- Purpose: hold a belt idler at its height below a sheet-metal deck, and lock it where the belt is tight.
- Datum: the deck's underside, distances downward.
- Deck: aluminium 5052-H32, 1.9 mm thick, with a slot of 9.2 × 5.2 mm in which the idler's screw is set.
- Idler: the end face of its ball bearing's inner race lies at 7.5 mm. That face is 7 mm across. The turning body around it, 18 mm across, starts 0.25 mm lower and must not be touched.
- An M5 screw passes through idler, part and slot, and is tightened to about 4 kN.
- Belt pull reaches 23 N, plus its tension.
- The deck must not be dented, or the belt goes slack.
- One per machine, 400 a year.

A plain sleeve would sink into the slot's edges. An 8 mm one overlaps the slot's long edges by only 12 mm² in all, and 4 kN would press the aluminium with about 340 MPa, far above its yield.

So the deck end has a flange 15.9 mm across and 2.5 thick. It covers 198 mm², less 42 for the slot, which brings the pressure down to 26 MPa. At that force friction holds the idler with some 600 N, far more than the belt pulls.

The neck is 8 mm across. It covers the 7 mm race, and the 0.25 mm step keeps it off the turning body. Round the 5.2 mm bore the race bears on 17 mm² of it, with about 230 MPa, which half-hard brass stands.

The total length is 7.5 mm, which sets the idler's height. The part is turned from 5/8 inch bar, so the flange keeps the bar's own diameter and only the neck, bore and faces are cut.

The model, in build123d:

```python
"""Idler spacer. Its flange lies under the deck, and its neck on the idler's inner race.
z counts up from the neck's end on the race; the deck's underside is at z = 7.5."""

from build123d import *

INCH = 25.4
DECK_Z = 9  # this and BELT_Z, the belt's middle, count up from the machine's long rods, not from the neck's end
BELT_Z = -3
IDLER_W = 9
SPACER_D, SPACER_BORE, SPACER_L = 8, 5.2, DECK_Z - BELT_Z - IDLER_W / 2
SPACER_FLANGE = (5 / 8 * INCH, 2.5)
Z = Vector(0, 0, 1)
CUT = Mode.SUBTRACT


def boss(d, at, way, length, mode=Mode.ADD):
    with Locations(Plane(at, z_dir=way)):
        Cylinder(d / 2, length, align=(Align.CENTER, Align.CENTER, Align.MIN), mode=mode)


def turned(profile, at=(0, 0, 0), way=Z, mode=Mode.ADD):
    """Revolves (radius, length) points about the line from at along way."""
    frame = Plane(at, z_dir=way)
    with BuildSketch(Plane(at, x_dir=frame.x_dir, z_dir=-frame.y_dir)) as section:
        with BuildLine():
            Polyline(*profile, close=True)
        make_face()
    revolve(section.sketch, Axis(at, way), mode=mode)


rim, t = SPACER_FLANGE
with BuildPart() as spacer:
    turned([(0, 0), (SPACER_D / 2, 0), (SPACER_D / 2, SPACER_L - t), (rim / 2, SPACER_L - t), (rim / 2, SPACER_L), (0, SPACER_L)])
    boss(SPACER_BORE, (0, 0, 0), Z, SPACER_L, CUT)

result = spacer.part
```
